At the elbow of a lightweight robot arm, one piece has to join the upper arm's tube to the elbow joint. Datum: centre of the joint's mounting face, z away from the joint, x towards the tube.

The joint has a 41.97 mm pilot, 2 high, and sixteen M3 positions on 54 mm, 22.5° apart, one of them at 3.75° from x. Twelve take screws from our side. Those at −18.75°, −41.25°, −153.75° and 93.75° are covered by standing heads, 5.5 across and 3 high. Its motor comes through along z: 28 mm across up to z = 12, then 22 mm up to z = 95.

The tube is aluminium, 27 × 2 mm. Its axis runs along x at z = 23.5 and its end is at x = 32. It has three 2.5 mm holes at x = 45.5, one facing +z and the others 120° round. The joint can put 70 Nm about z into it, and the tube brings up to 70 Nm of twist, when the upper arm stands upright and the arm's base joint turns the level forearm against an obstacle. Two a year, as light as you can.

The load has to turn from a flat flange into a tube that crosses it at right angles, with a motor in the way. I use an open barrel with a tube socket blended into its side, milled from solid 7075-T6. Two a year don't pay for a casting pattern.

The flange is 3 mm thick, with the pilot bore, twelve 3.4 mm holes and four 5.8 mm ones for the standing heads. The barrel is 64 outside and 60.5 inside, so the M3 heads clear its wall by 0.5 mm. Its back stays open for the motor and the driver. The rim slopes at 32° from 9.6 mm high opposite the tube up to the socket, which removes metal where little load passes.

The socket is 30 outside and 25 deep, bored 27.2 for a 0.1 mm layer of epoxy, with three rivets as a second hold against sliding out. At 70 Nm the edge pressure is about 6 × 70,000 / (27 × 25²) = 25 MPa. A 12 mm blend spreads that into the barrel. The 70 Nm of twist shears the epoxy with 2 × 70,000 / (π × 27² × 25) = 2.4 MPa, which is little for it. The rivets are no second hold against this twist: 2.4 mm aluminium ones shear at about 350 N each, so they hold only 3 × 350 × 0.0135 = 14 Nm. It hangs on the epoxy, so tube and socket must be abraded and degreased before bonding.

The part in build123d (millimetres):

```python
"""Elbow fitting."""

from math import cos, radians, sin, tan
from types import SimpleNamespace as Sizes
from build123d import *

CLEAR = {1.6: 1.8, 2: 2.4, 2.5: 2.9, 3: 3.4, 4: 4.5, 5: 5.5, 6: 6.6, 8: 9}  # ISO 273 medium
HEAD = {1.6: 3, 2: 3.8, 2.5: 4.5, 3: 5.5, 4: 7, 5: 8.5, 6: 10, 8: 13}  # ISO 4762
DEEP_GROOVE = Sizes(w=5, ring_t=1.45, shield=0.3, shoulder=1)  # ball bearings 6800 and 6802
RIVET = Sizes(d=2.4, hole=2.5, head=5, bulb=3.5, mandrel=1.55, angles=(0, 120, 240), back=11.5)
SLIP = 0.03  # taken off a pilot, or added to a dowel's free hole
LEAD = 0.4  # lead-in chamfers
CARRIER_T = 2  # flange, motor plate and pilot of the motor carrier
COUPLING = Sizes(lip=0.8, gap=0.4, tip=1.8, play=0.05)  # lip behind its bearing, air behind that, end past the wave generator
BEARING_W = 6
SEAL_SEAT = Sizes(mouth=0.3, groove=1.1, w=0.9, land=0.6)  # plain mouth and groove over the nut's diameter; the groove's width, and the land above it
CLAMP_T = 2
LINK_SCREWS, DOWEL_ANGLES = 12, (15, 195)
MOUNT_T = 3  # the flange by which a link carries a joint
TRACK_Y = 1.5  # the scale's track lies this far above the board's middle, the index track as far below
INDEX = Sizes(cube=2, x=5.2, lead=3)  # magnet; its switch from the board's middle; degrees short of the switch at the end of the range
FLAT_DEEP = 2


def joint_sizes(**given):
    j = Sizes(**given)
    j.mount = j.spline_w + CARRIER_T  # from the spline's seat back to the carrying link
    j.rim_d = j.spline_d + 3
    j.hub_z = -j.spline_w - j.hub_out  # back of the wave generator
    j.cup_stack = j.boss_t + CLAMP_T
    number, bore, outside = j.input_bearing
    j.input = Sizes(name=f"{j.name} input", number=number, d=bore, od=outside, z=j.hub_z - DEEP_GROOVE.w, nut_d=outside + 1, nut_t=j.hub_out - 0.8,
                    inner_land=bore + 2 * DEEP_GROOVE.shoulder, outer_land=outside - 2 * DEEP_GROOVE.shoulder)
    j.motor_z = j.input.z - COUPLING.lip - COUPLING.gap - CARRIER_T
    j.brake_z = j.motor_z - j.gear_l
    j.motor_end = j.brake_z - j.brake_l - j.motor_l
    j.nut_z = j.bearing_z + 2 * BEARING_W
    j.nut_d = j.bearing_od + 1
    j.shaft_top = j.nut_z + 2
    j.flange_z = j.face - j.flange_t
    j.top = j.flange_z - 0.5
    j.seal_z = j.top - SEAL_SEAT.land - SEAL_SEAT.w
    j.nut_t = j.seal_z - j.nut_z
    j.inner_land = j.bearing_d + 2 * j.ring_t  # shoulders touch one bearing ring only
    j.outer_land = j.bearing_od - 2 * j.ring_t + 0.8
    j.scale_bore = j.inner_land - 1
    j.scale_seat = j.scale_bore - 0.06
    j.scale_z = j.bell_z + INDEX.cube
    j.sensor_z = j.scale_z + j.scale_w / 2 - TRACK_Y
    j.flat = j.d / 2 - FLAT_DEEP
    j.hole_angles = [j.first_hole + 360 * k / j.spline_holes for k in range(j.spline_holes)]
    j.keeper_angles = [j.hole_angles[k] for k in j.keepers]
    j.mount_angles = [a for a in j.hole_angles if a not in j.keeper_angles]
    return j


LARGE = joint_sizes(
    name="Large", d=66, neck=2, face=40, flange_d=66, flange_t=5, link_pcd=59, link_m=3, dowel=3, floor=3, cover_t=8,
    ratio=120, spline_d=60, spline_w=6.5, step_d=48, step_l=2.5, spline_pcd=54, spline_holes=16, first_hole=18.75, keepers=(4, 5, 10, 15),  # cup set CSG-17-2A
    pitch_d=43.2, cup_l=20, boss_d=27.2, boss_t=3, cup_bore=10, cup_pcd=19, cup_m=5, pin_pcd=21.5, hub_d=18, hub_l=20.7, hub_out=6, input_bearing=(6802, 15, 24),
    bearing_d=50, bearing_od=62, ring_t=2, ball=3.2, balls=30, bearing_z=17, web_t=6, cup_room=46,
    scale_d=57.3, bell_z=8, scale_w=4, shaft_pcd=38, shaft_m=4, shaft_screws=8, recess_d=26, shaft_floor=27.5,
    pilot_d=42, can_d=28, gear_d=22, gear_l=40, gear_boss=10, gear_pcd=17, gear_shaft=4, gear_shaft_l=12,
    brake_l=5, motor_d=22, motor_l=32, encoder_l=6, rated=51, peak=70, amps=0.23)  # N m at the joint, and the current that gives the peak
UPPER_TUBE = Sizes(d=27, wall=2)
SOCKET_L, SOCKET_WALL, GLUE_GAP = 25, 1.5, 0.1  # the tubes are bonded with epoxy and riveted
SKIRT = 4  # a link reaches this far over the output flange that it sits on
FITTING_BLEND = 12
ELBOW_FITTING = Sizes(joint=LARGE, tube=UPPER_TUBE, d=64, bore=60.5, drop=23.5, low=9, slope=32, clock=270)
UP, DOWN = (Align.CENTER, Align.CENTER, Align.MIN), (Align.CENTER, Align.CENTER, Align.MAX)


def ring(pcd, angles):
    """Points on a bolt circle: at the given angles, or so many evenly spaced."""
    angles = [360 * k / angles for k in range(angles)] if isinstance(angles, int) else angles
    return [(pcd / 2 * cos(radians(a)), pcd / 2 * sin(radians(a))) for a in angles]


def drilled(d, depth):
    """A flat-bottomed or through hole, down from each current location."""
    Cylinder(d / 2, depth, align=DOWN, mode=Mode.SUBTRACT)


def rivet_places(x, d, z=0, flip=0):
    """Round a tube that lies along x, looking outward."""
    return [Pos(x, 0, z) * Rot(a + flip, 0, 0) * Pos(0, 0, d / 2) for a in RIVET.angles]


def mount_holes(j):
    """The holes of a flange that carries joint j: pilot, screws, and room for the joint's own keeper screws, which clock it."""
    drilled(j.pilot_d, MOUNT_T)
    Cone(j.pilot_d / 2, j.pilot_d / 2 + LEAD, LEAD, align=DOWN, mode=Mode.SUBTRACT)
    with Locations(*ring(j.spline_pcd, j.mount_angles)):
        drilled(CLEAR[3], MOUNT_T)
    with Locations(*ring(j.spline_pcd, j.keeper_angles)):
        drilled(HEAD[3] + 0.3, MOUNT_T)


def floor_bore(j):
    return j.link_pcd - 10


def output_seat(j):
    """The skirt's bore and the floor's holes of a link that sits on the output flange of joint j."""
    drilled(j.flange_d, SKIRT)
    with Locations((0, 0, -SKIRT)):
        Cone(j.flange_d / 2 + LEAD, j.flange_d / 2, LEAD, align=UP, mode=Mode.SUBTRACT)
    with Locations((0, 0, j.floor)):
        drilled(floor_bore(j), j.floor)
        with PolarLocations(j.link_pcd / 2, LINK_SCREWS):
            drilled(CLEAR[j.link_m], j.floor)
        with Locations(*ring(j.link_pcd, DOWEL_ANGLES)):
            drilled(j.dowel + SLIP, j.floor)


def fitting_mount(f):
    return Rot(180, 0, 0) * Rot(0, 0, f.clock)


def socket_d(tube):
    return tube.d + 2 * SOCKET_WALL


def fitting_side(f):
    """What is kept of a fitting, seen across barrel and socket: (x, z) corners."""
    low, top, end = -SKIRT if f.clock is None else 0, f.drop + socket_d(f.tube) / 2 + 0.5, f.d / 2 + SOCKET_L
    back = -f.d / 2 - 1
    return [(back, low), (end, low), (end, top), (back + (top - f.low) / tan(radians(f.slope)), top), (back, f.low)]


def fitting_rivets(f):
    return rivet_places(f.d / 2 + SOCKET_L - RIVET.back, socket_d(f.tube), f.drop)


f = ELBOW_FITTING

mouth = Pos(f.d / 2 + SOCKET_L, 0, f.drop) * Rot(0, 90, 0)
with BuildPart() as part:
    with Locations((0, 0, f.drop)):
        Cylinder(f.d / 2, socket_d(f.tube) + 4 * FITTING_BLEND, rotation=(0, 0, 180))
    with Locations(mouth):
        Cylinder(socket_d(f.tube) / 2, f.d / 2 + SOCKET_L, align=DOWN)
    fillet(part.edges().filter_by(GeomType.BSPLINE), FITTING_BLEND)
    with BuildSketch(Plane.XZ):
        Polygon(*fitting_side(f), align=None)
    extrude(amount=f.d, both=True, mode=Mode.INTERSECT)
    with Locations((0, 0, MOUNT_T)):
        Cylinder(f.bore / 2, f.d, rotation=(0, 0, 180), align=UP, mode=Mode.SUBTRACT)
    with Locations(mouth):
        drilled(f.tube.d + 2 * GLUE_GAP, SOCKET_L)
        drilled(f.tube.d - 2 * f.tube.wall, SOCKET_L + 6)
        Cone(f.tube.d / 2 + GLUE_GAP, f.tube.d / 2 + GLUE_GAP + LEAD, LEAD, align=DOWN, mode=Mode.SUBTRACT)
    with Locations(*fitting_rivets(f)):
        Hole(RIVET.hole / 2, 3)
    if f.clock is None:
        output_seat(f.joint)
    else:
        with Locations(fitting_mount(f)):
            mount_holes(f.joint)

result = part.part
```
